Needed: 10,000 pivot pins a year, two for each hand-closed pipe clamp. Each crosses a fork 14.5 mm wide overall whose two cheeks have 4.6 mm holes. Between the cheeks turns a part 6.4 mm wide with a 4.7 mm hole, and it must stay free. The worst pull on that middle part is 2,840 N, square to the pin. The clamp is opened daily in steam and cleaners, and the pin must never work loose or be lost.

A pin that can never be lost should have no thread or clip, so this is a rivet: cold headed from soft 304 wire, with the second head formed at assembly.

The shank is 4.5 mm. It is cut in two planes, so the stress is 2,840 / (2 × 15.9) = 89 MPa. Setting may swell it into the cheeks' 4.6 mm holes, and the middle part's 4.7 mm hole still turns.

The heads are 6 mm across and 1.4 mm high, with a low dome that does not catch a cloth. They only stop the pin from sliding out, since the pull is square to it, so a 0.7 mm overhang all round the cheeks' 4.6 mm holes is enough. Between the heads it measures 14.5 mm, the width of the fork.

The model, in CadQuery:

```python
"""Rivet."""

import math

import cadquery as cq

EDGE = 0.3
CLAMP_W = 14.5
RIVET_HEAD_D, RIVET_HEAD_H = 6, 1.4
RIVET_D = 4.5

grip, r = CLAMP_W / 2, RIVET_HEAD_D / 2
top = grip + RIVET_HEAD_H
rise = RIVET_HEAD_H - EDGE
dome_r = (r**2 + rise**2) / (2 * rise)
half = math.asin(r / dome_r) / 2

rivet = (
    cq.Workplane("XZ")
    .moveTo(0, 0)
    .lineTo(RIVET_D / 2, 0)
    .lineTo(RIVET_D / 2, grip)
    .lineTo(r, grip)
    .lineTo(r, grip + EDGE)
    .threePointArc(
        (dome_r * math.sin(half), top - dome_r * (1 - math.cos(half))),
        (0, top),
    )
    .close()
    .revolve(360, (0, 0), (0, 1))
    .mirror("XY", union=True)
)

result = rivet
```
